Windings, sensors and solder joints under a moving carriage need one solid, insulating enclosure that also leads out heat; 300 are made a year. From the carriage's underside and the motor's centre, it surrounds a comb-shaped iron core, 160 x 38 and 37 deep, whose tooth faces run 0.8 mm above magnets. Three threaded bars, 10 x 37 x 5, lie in T-slots across the core's back at x 0 and ±50; six M4 screws from the carriage hold the motor by them. Six coils, 18.5 x 52.4 outside, sit at x ±12.5, ±37.5 and ±62.5, from 12 to 34.5 mm down; three sensor beads, 4.5 x 3 x 6, touch the core's front at x 12.5, 37.5 and 62.5, 10.5 mm down; a board 146 x 32.5 x 0.8 stands at y -28.2, starting 2 mm down. Leads leave forward, 5 mm down: three at x -15, 3 mm apart, and two at x 15, 2.5 mm apart. Guide blocks stand at y ±32.

Air between the wires would hold heat and let insulation fail, so I cast epoxy under vacuum round the finished assembly. An open mould is enough: the core stands in it with its teeth up, and the resin rises between them. The slots for the threaded bars are open at the core's front and rear, and resin there would fill the threads that hold the motor. So silicone shuts the slots' six ends first, and six greased M4 screws through the mould's floor fill the threads and hold the core's back down. Once they are out, solvent must wash the grease from the threads, because the motor's own screws are set there with thread lock.

The block is 164 x 62 x 36.5 mm. That puts 2 mm of resin over the coils' lower faces and in front of the board, and leaves 1 mm to the guide blocks. It stops 0.5 mm short of the tooth faces, so that no resin can reach into the air gap. The core's back stays bare, because heat leaves there into the carriage. The vertical corners are rounded to 4 mm.

At the front, the mould must seal round the leads. This leaves two small wells, 9.2 x 3.2 and 4.1 x 1.6 mm, which are filled with silicone afterwards and let the wires bend without a sharp edge.

CAD program (build123d, mm):

```python
"""Potting. Shuts in coils, beads, board and solder joints; only the leads come out."""

from build123d import *

def row(count, pitch):
    return [(i - (count - 1) / 2) * pitch for i in range(count)]


SEAT_Z = 36
FLOOR_Z = 12
GUIDE_H = 24
DECK_Z = SEAT_Z + GUIDE_H
CLIP_X = 8
CLIP_REACH = 7
POWER_BORE = 3.2
SENSOR_BORE = 1.6
POLE = 15
MAGNET_L = 40
MAGNET_T = 4
IRON_T = 7
POCKET_DEPTH = 0.8
MAGNET_Z = FLOOR_Z + IRON_T - POCKET_DEPTH
AIR_GAP, TOOTH_PITCH, TOOTH_W, YOKE_H, CORE_W = 0.8, POLE * 5 / 6, 5.4, 12, MAGNET_L - 2
END_TOOTH_W, BEVEL_L, BEVEL_H = 7.7, 3, 0.9  # the forces on the two bevelled ends cancel; with the magnets set 4 degrees askew, 2.5 N of cogging is left
CORE_L, CORE_H = 12 * TOOTH_PITCH - TOOTH_W + 2 * END_TOOTH_W, DECK_Z - MAGNET_Z - MAGNET_T - AIR_GAP
BAR_X = row(3, 4 * TOOTH_PITCH)
BAR_W = 10
BAR_T = 5
LIP_T = 2.5
NECK_W = 5
BAR_PLAY = 0.7  # the core's epoxy coat takes 0.3 of it
COIL_X = row(6, 2 * TOOTH_PITCH)  # U, -V, W, -U, V, -W
COIL_H = 22.5
COIL_BUILD = 6
EYE_W = 6.5
EYE_L = CORE_W + 2.4
EYE_R = 1.5
WIRE_D = 1
COIL_END_Y = EYE_L / 2 + COIL_BUILD
POT_L, POT_W, POT_H = CORE_L + 4, 62, CORE_H - 0.5  # the resin stops short of the air gap
BOARD_L, BOARD_H, BOARD_T, BOARD_DROP, BOARD_Y = 146, 32.5, 0.8, 2, COIL_END_Y + 2
TAIL_PITCH = 4.6
TAIL_Z = -27
TAIL_END_Y = BOARD_Y + BOARD_T + 0.8
BEAD_W = 4.5
BEAD_H = 3
BEAD_L = 6
LEG_PITCH = 2.5
LEG_D = 0.4
BEADS = [(x, BEAD_H / 2 - YOKE_H) for x in COIL_X[3:]]  # in series, one on the end turns of each phase
LEAD_X, LEAD_Z, PHASE_PITCH = CLIP_X + CLIP_REACH, -5, 3
UP, DOWN = (Align.CENTER, Align.CENTER, Align.MIN), (Align.CENTER, Align.CENTER, Align.MAX)
BELOW = (Align.CENTER, Align.MAX)


def from_front(points, y):
    return [Pos(x, y, z) * Rot(X=90) for x, z in points]


def make_motor_core():
    with BuildPart() as core:
        with BuildSketch(Plane.XZ):
            half = [(CORE_L / 2 - BEVEL_L, -CORE_H), (CORE_L / 2, BEVEL_H - CORE_H), (CORE_L / 2, 0)]
            Polygon(*half, *[(-x, z) for x, z in reversed(half)], align=None)
            with Locations(*[(x, -YOKE_H) for x in row(12, TOOTH_PITCH)]):
                Rectangle(TOOTH_PITCH - TOOTH_W, CORE_H, align=BELOW, mode=Mode.SUBTRACT)
            with Locations(*[(x, 0) for x in BAR_X]):  # T-slots, relieved for the screws' tips
                Rectangle(NECK_W, LIP_T + BAR_T + 1.2, align=BELOW, mode=Mode.SUBTRACT)
                with Locations((0, -LIP_T)):
                    Rectangle(BAR_W + BAR_PLAY, BAR_T + BAR_PLAY, align=BELOW, mode=Mode.SUBTRACT)
        extrude(amount=CORE_W / 2, both=True)
    return core.part


def make_coil():
    with BuildPart() as coil:
        with BuildSketch():
            RectangleRounded(EYE_W + 2 * COIL_BUILD, 2 * COIL_END_Y, EYE_R + COIL_BUILD)
            RectangleRounded(EYE_W, EYE_L, EYE_R, mode=Mode.SUBTRACT)
        extrude(amount=-COIL_H)
        with Locations(*from_front([(x, TAIL_Z + YOKE_H) for x in row(2, TAIL_PITCH)], -TAIL_END_Y)):
            Cylinder(WIRE_D / 2, TAIL_END_Y - COIL_END_Y + 1, align=DOWN)  # tails, without the start's way out of the eye
    return coil.part


def make_thermistor():
    with BuildPart() as bead:
        with BuildSketch():
            SlotOverall(BEAD_W, BEAD_H)
        extrude(amount=BEAD_L)
        with GridLocations(LEG_PITCH, 0, 2, 1):
            Cylinder(LEG_D / 2, TAIL_END_Y - CORE_W / 2, align=UP)
    return bead.part


core, coil, bead = make_motor_core(), make_coil(), make_thermistor()
with BuildPart() as potting:
    with BuildSketch():
        RectangleRounded(POT_L, POT_W, 4)
    extrude(amount=-POT_H)
    add(core, mode=Mode.SUBTRACT)
    Box(CORE_L, CORE_W, YOKE_H + COIL_H, align=DOWN, mode=Mode.SUBTRACT)  # without the films between coils and teeth
    with GridLocations(CORE_L - END_TOOTH_W, 0, 2, 1):  # the bevels stay bare
        Box(END_TOOTH_W, CORE_W, CORE_H, align=DOWN, mode=Mode.SUBTRACT)
    with Locations(*[(x, 0, -YOKE_H) for x in COIL_X]):
        add(coil, mode=Mode.SUBTRACT)
        Box(EYE_W + 2, EYE_L + 2, COIL_H, align=DOWN, mode=Mode.SUBTRACT)
    with Locations(*from_front(BEADS, -CORE_W / 2)):
        add(bead, mode=Mode.SUBTRACT)
    with Locations((0, -BOARD_Y - BOARD_T / 2, -BOARD_DROP)):
        Box(BOARD_L, BOARD_T, BOARD_H, align=DOWN, mode=Mode.SUBTRACT)
    with BuildSketch(Plane.XZ.offset(BOARD_Y)):  # where the mould seals round the leads; silicone fills these wells
        for x, span, width in ((-LEAD_X, 2 * PHASE_PITCH, POWER_BORE), (LEAD_X, LEG_PITCH, SENSOR_BORE)):
            with Locations((x, LEAD_Z)):
                SlotCenterToCenter(span, width)
    extrude(amount=POT_W, mode=Mode.SUBTRACT)

result = potting.part
```
